Two small boards read tags and magnets in the deck under a moving robot. Design the part that holds them in the floor of the chassis and keeps lint off them.

Heights are from the deck; x and y are from the middle of the opening.

- Base plate: aluminium, 3 thick, top at 15, with an opening 66.8 mm square, its corners rounded to 4 mm, and M4 nuts at (±41, ±27) that stand 2 mm out of its underside.
- Boards: a magnet board 19 x 58 at x = −20 and a tag reader 38 x 58 at x = 10.5, each 1.6 thick, with holes for 2.2 mm screws at y = ±25.
- The boards must lie 10 to 20 mm above the deck, with no metal below the reader's aerial, in the middle of its board.
- Nothing may hang lower than 10 mm.

The boards weigh a few grams, so bumps are the only load. One per robot, 4,000 a year.

Metal under the reader would block it, so this is a plastic tub that hangs in the plate's opening. ABS, injection moulded with 2 mm walls and 1.5° of draft, is enough for boards of a few grams.

A flange of 93 x 72 mm lies on the plate and takes the four M4 screws. Its top is at 17 mm, so M4 x 8 screws would end at 9 mm, 1 mm too low. The screws are therefore M4 x 6, which end at 11 mm and still have 1.9 mm of thread in the nuts, plenty for so light a part. The tub is 66 mm square, 0.4 mm clear of the opening on each side, and its floor ends exactly 10 mm above the deck. The floor is unbroken, so no lint comes up through the opening. The tub is open above, though, and lint that gets into the chassis round the castors could still settle on the boards. Dry lint blocks neither tags nor magnets, but it has to be kept off, and the tub alone does not do that. So a hood, a piece of its own vacuum-formed from 1 mm ABS sheet, covers both boards and their plugs. It is 64 mm square at its root and 20 mm high, with 3° of draft. Its foot, 72 mm square, is stuck to the flange with double-sided tape, 1.2 mm clear of the screws' heads. Its roof leaves 16.4 mm over the boards for the plugs and the bend of their leads, which leave through a slit, 8 mm wide and 6 mm high, cut through wall and foot in the middle of its −x side. The magnet board's edge is only 1.5 mm behind the slit, and its top is 2.6 mm above the flange, so a foam pad 3 mm thick, stuck to the flange, fills the slit's lower half, and the leads pass snugly between pad and hood, over the board. The leads come down from above, so they must be 40 mm longer to go round by the slit, and that is asked of the wiring's designer. The model below is the tub; the hood is made to the sizes given here.

Four bosses, 6 mm high, hold the boards at 18 mm, inside the reading range and just above the flange. Their 1.75 mm holes take self-tapping 2.2 mm screws directly, which saves inserts. The tub's bottom edge is rounded.

The part in build123d (millimetres):

```python
"""Sensor holder."""

from build123d import *

DOWN = (Align.CENTER, Align.CENTER, Align.MAX)
BOTH = (-1, 1)
CLEAR = {2: 2.4, 2.5: 2.9, 3: 3.4, 4: 4.5, 5: 5.5, 6: 6.6}  # ISO 273 medium
THICK = 3
DRAFT = 1.5
CLEARANCE = 10
BASE_LOW = 12
BASE_TOP = BASE_LOW + THICK
HOLDER = (66, 66)
HOLDER_WALL = 2
HOLDER_FLANGE = (93, 72)  # the hood's foot is taped to it, between the screws' heads
HOLDER_SEAT = 18
HOLDER_HOLES = [(i * 41, j * 27) for i in BOTH for j in BOTH]  # for M4 x 6 screws; longer ones would end too low
FLOOR_BOARD_X = -20
READER_X = 10.5
SENSOR_HOLES = 25
SENSOR_SCREWS = [(x, j * SENSOR_HOLES) for x in (FLOOR_BOARD_X, READER_X) for j in BOTH]


def holder_body(depth):
    """The sensor holder's tub as a solid, depth under its outside."""
    with BuildPart() as body:
        with BuildSketch(Plane((0, 0, BASE_TOP + HOLDER_WALL), (1, 0, 0), (0, 0, -1))):
            RectangleRounded(HOLDER[0] - 2 * depth, HOLDER[1] - 2 * depth, 4 - depth)
        extrude(amount=BASE_TOP + HOLDER_WALL - CLEARANCE - depth, taper=DRAFT)
        fillet(body.edges().group_by(Axis.Z)[0], HOLDER_WALL + 0.8 - depth)
    return body.part


with BuildPart() as holder:
    with BuildSketch(Plane.XY.offset(BASE_TOP)):
        RectangleRounded(*HOLDER_FLANGE, 5)
        with Locations(*HOLDER_HOLES):
            Circle(CLEAR[4] / 2, mode=Mode.SUBTRACT)
    extrude(amount=HOLDER_WALL)
    add(holder_body(0))
    add(holder_body(HOLDER_WALL), mode=Mode.SUBTRACT)
    with Locations(*[(x, y, HOLDER_SEAT) for x, y in SENSOR_SCREWS]):
        height = HOLDER_SEAT - CLEARANCE - HOLDER_WALL
        Cone(2.6, 2.5, height, align=DOWN)
        Cylinder(1.75 / 2, height, align=DOWN, mode=Mode.SUBTRACT)  # pilot for a 2.2 screw

result = holder.part
```
